A robot arm carries coffee to guests, one paper cup at a time, and needs something to carry it in.

The cup is 85 mm across its rim. Its sleeve measures 76 mm just under the rim and 71 mm at 35 mm below. The arm drives in level round the standing cup at that lower height, then lifts.

The holder is fixed to a plate whose face is 169 mm from the cup's middle. The plate has a slot, 19.5 mm wide, 7.6 mm high and 10 mm deep, with 2.7 mm corner radii. Two M4 screws, 10 mm apart, come through the slot's floor and reach 7.5 mm beyond it.

A guest may lean on the holder with 150 N, downward, 45.5 mm from the cup's middle on the plate's side. That must not bend it for good. It meets hot coffee and daily wiping. Build rate: 2,000 a year.

One cup size and a firm rim mean nothing has to move: a flat fork can lift the cup by its rim. I mill it from 6061-T6, 8 mm thick, and paint it white.

The bore is 77 mm, so the sleeve drops in with 0.5 mm a side and the rim rests on 4 mm. The mouth is 75 mm. That passes the cup with 2 mm a side at the lower height, yet is narrower than the sleeve under the rim once the cup has settled. The arms narrow from 7 to 5.5 mm and end 15 mm past the cup's middle. They flare into a 20 mm stem with a 55 mm radius.

The stem ends in a tenon, 19.2 × 7.5 mm, with the slot's corner radii. I mask it before painting, threads and all: 0.05 mm of paint a side would use up its 0.1 mm of play in the slot's height. It is 10.1 mm long, so the screws draw its end onto the slot's floor. The leaning hand gives 150 × 0.1235 = 18.5 Nm there, about 115 MPa, and the alloy yields at about 240 MPa. The M4 threads end inside the tenon.

CAD program (OpenSCAD, mm):

```openscad
// Cup fork.

$fn = 192;
eps = 0.01;

PITCH = 0.7;  // M4

TOOL_PLATE_T = 9;
TOOL_PLATE_PILOT = 5.5;
// two screws draw the fork's tenon onto the slot's floor
FORK_SLOT = 10;
SLOT_W = 19.5;
SLOT_T = 7.6;
SLOT_CORNER = 2.7;
TENON = [SLOT_W - 0.3, SLOT_T - 0.1];

FORK_W = 20;
FORK_T = 8;
FORK_R = 45.5;
FORK_BORE = 77;
FORK_FLARE = 55;
FORK_TIP = 15;
FORK_TIP_R = 2;
FORK_SCREWS = 10;
FORK_MOUTH = 75;  // 35 mm under the rim it passes a standing cup with 2 mm a side
CUP_REACH = 178;
FORK_L = CUP_REACH - TOOL_PLATE_T + FORK_SLOT;

FORK_SCREW = 12;
FORK_SPOTS = [-FORK_SCREWS / 2, FORK_SCREWS / 2];
FORK_GRIP = FORK_SCREW - TOOL_PLATE_PILOT - TOOL_PLATE_T + FORK_SLOT;
FORK_TENON = FORK_SLOT + 0.1;

// How deep a blind hole is drilled for a screw that goes in so far.
function thread_depth(engaged) = engaged + 3.5 * PITCH;

// One side of the flare between the ring and the stem.
module flare() {
    x = FORK_W / 2 + FORK_FLARE;
    y = sqrt(pow(FORK_R + FORK_FLARE, 2) - x * x);
    sweep = atan2(y, x);
    steps = 32;
    polygon(concat(
        [[0, 0], [0, y]],
        [for (i = [0:steps])
            let (a = 180 + sweep * i / steps)
            [x + FORK_FLARE * cos(a), y + FORK_FLARE * sin(a)]]
    ));
}

// One prong below the cup's middle, with its end rounded.
module prong() {
    y = -FORK_TIP + FORK_TIP_R;
    hull() {
        intersection() {
            circle(FORK_R);
            translate([FORK_MOUTH / 2, y]) square([FORK_R, -y]);
        }
        translate([FORK_MOUTH / 2 + FORK_TIP_R, y]) circle(FORK_TIP_R);
        translate([sqrt(pow(FORK_R - FORK_TIP_R, 2) - y * y), y]) circle(FORK_TIP_R);
    }
}

// Lies flat, with the cup's middle at the origin and the stem along Y; the cup hangs in it by its rim.
module fork_blank() {
    difference() {
        union() {
            intersection() {
                circle(FORK_R);
                translate([-FORK_R - 1, 0]) square([2 * FORK_R + 2, FORK_R + 1]);
            }
            translate([-FORK_W / 2, 0]) square([FORK_W, FORK_L]);
            for (side = [0, 1]) mirror([side, 0]) {
                flare();
                prong();
            }
        }
        circle(FORK_BORE / 2);
    }
}

difference() {
    linear_extrude(FORK_T) fork_blank();

    translate([0, FORK_L + eps, FORK_T / 2]) rotate([90, 0, 0]) {
        // shoulders around the tenon
        linear_extrude(FORK_TENON + eps) difference() {
            square([2 * FORK_W, 2 * FORK_T], center = true);
            offset(r = SLOT_CORNER) offset(delta = -SLOT_CORNER) square(TENON, center = true);
        }
        for (x = FORK_SPOTS)
            translate([x, 0, 0]) cylinder(d = 4, h = thread_depth(FORK_GRIP) + eps);
    }
}
```
